First gear of a servo, on a motor shaft that turns at up to 45,000 rpm and gives 11.5 mN m at stall.

z = 0 is the shaft's shoulder:
- Shaft end: 1.18 mm across, with a flat that leaves 1.03 mm, 1.4 mm long.
- Mating wheel: 51 teeth, module 0.3, shift −0.5, 9.0 mm away, z 0.4 to 1.2. The ratio is 17 : 3.
- The pinion is already on the rotor when the rotor goes into the case, and must pass a hole 3.7 mm across.
- It must run true, since the rotor is balanced with it.
- Grease reaches the teeth; 3,000 a year.

Nine teeth give the ratio. So few need a profile shift of about 0.47 to escape undercut, so I use 0.5. The tips are shortened to 0.8 of a module, and the pinion is 3.48 mm across, which passes the hole with 0.11 mm to spare all round.

Under the tooth roots only 0.52 mm of metal is left round the 1.2 mm bore. That is too thin for a press fit, so the pinion slips on and is bonded. A broached flat in the bore carries the torque, and a small cone at the entry leads it on to the shaft.

The teeth see 11.5 / 1.35 = 8.5 N, about 80 MPa at the root, which free-cutting brass C360 carries unhardened. They are hobbed with the blank held on its bore, so they run true to the shaft. At 1.4 mm long, the pinion overlaps the wheel on both sides.

The part in OpenSCAD (millimetres):

```openscad
// Motor pinion. It slips on the shaft's flat and is bonded: its hub is too thin for a press.

$fn = 96;
eps = 0.01;

PRESSURE_ANGLE = 20;
BACKLASH = 0.01;
MODULE = 0.3;
TEETH = 9;
SHIFT = 0.5;
ADDENDUM = 0.8;
LEAD_IN = 0.2;
PINION_SEAT_D = 1.2;
PINION_FLAT = 1.05;
MOTOR_PINION_L = 1.4;
ARC_STEPS = 12;

tip_d = MODULE * (TEETH + 2 * ADDENDUM + 2 * SHIFT);
root_d = MODULE * (TEETH - 2.5 + 2 * SHIFT);
// Where the flanks end and the rounded root begins.
working_d = root_d + MODULE / 2;
base_d = MODULE * TEETH * cos(PRESSURE_ANGLE);

function polar(radius, degrees) = radius * [cos(degrees), sin(degrees)];

function to_degrees(radians) = radians * 180 / PI;

// Points of the arc from a through b to c, without c itself.
function arc(a, b, c) =
    let (
        u = b - a,
        v = c - b,
        chord = c - a,
        half_sweep = atan2(u.x * v.y - u.y * v.x, u * v),
        centre = (a + c) / 2 + [-chord.y, chord.x] / (2 * tan(half_sweep)),
        r = a - centre
    )
    [for (i = [0 : ARC_STEPS - 1])
        let (t = 2 * half_sweep * i / ARC_STEPS)
        centre + [r.x * cos(t) - r.y * sin(t), r.x * sin(t) + r.y * cos(t)]];

// Half the angle that an involute tooth spans at diameter d.
function half_tooth(d) =
    let (
        here = acos(min(base_d / d, 1)),
        at_pitch = (90 + to_degrees(2 * SHIFT * tan(PRESSURE_ANGLE) - BACKLASH / MODULE)) / TEETH
    )
    at_pitch + to_degrees(tan(PRESSURE_ANGLE)) - PRESSURE_ANGLE - to_degrees(tan(here)) + here;

function flank(d, side) = polar(d / 2, side * half_tooth(d));

// A round with one flat.
module flatted(d, across) {
    difference() {
        circle(d = d);
        translate([-d / 2, across - d / 2]) square(d);
    }
}

// A spur gear's outline: one tooth on +x, and its pattern.
module toothed() {
    foot = working_d;
    step = 360 / TEETH;
    start = max(foot, base_d);
    middle = 0.6 * start + 0.4 * tip_d;

    tooth = concat(
        start > foot ? [flank(foot, -1)] : [],
        arc(flank(start, -1), flank(middle, -1), flank(tip_d, -1)),
        arc(flank(tip_d, -1), [tip_d / 2, 0], flank(tip_d, 1)),
        arc(flank(tip_d, 1), flank(middle, 1), flank(start, 1)),
        start > foot ? [flank(start, 1)] : [],
        arc(flank(foot, 1), polar(root_d / 2, step / 2), polar(foot / 2, step - half_tooth(foot)))
    );

    polygon([for (k = [0 : TEETH - 1]) for (p = tooth)
        [p.x * cos(k * step) - p.y * sin(k * step),
         p.x * sin(k * step) + p.y * cos(k * step)]]);
}

module pinion() {
    lead_r = (PINION_SEAT_D + LEAD_IN) / 2;

    difference() {
        linear_extrude(MOTOR_PINION_L) toothed();
        translate([0, 0, -eps])
            linear_extrude(MOTOR_PINION_L + 2 * eps) flatted(PINION_SEAT_D, PINION_FLAT);
        translate([0, 0, -eps])
            cylinder(h = lead_r + eps, r1 = lead_r + eps, r2 = 0);
    }
}

pinion();
```
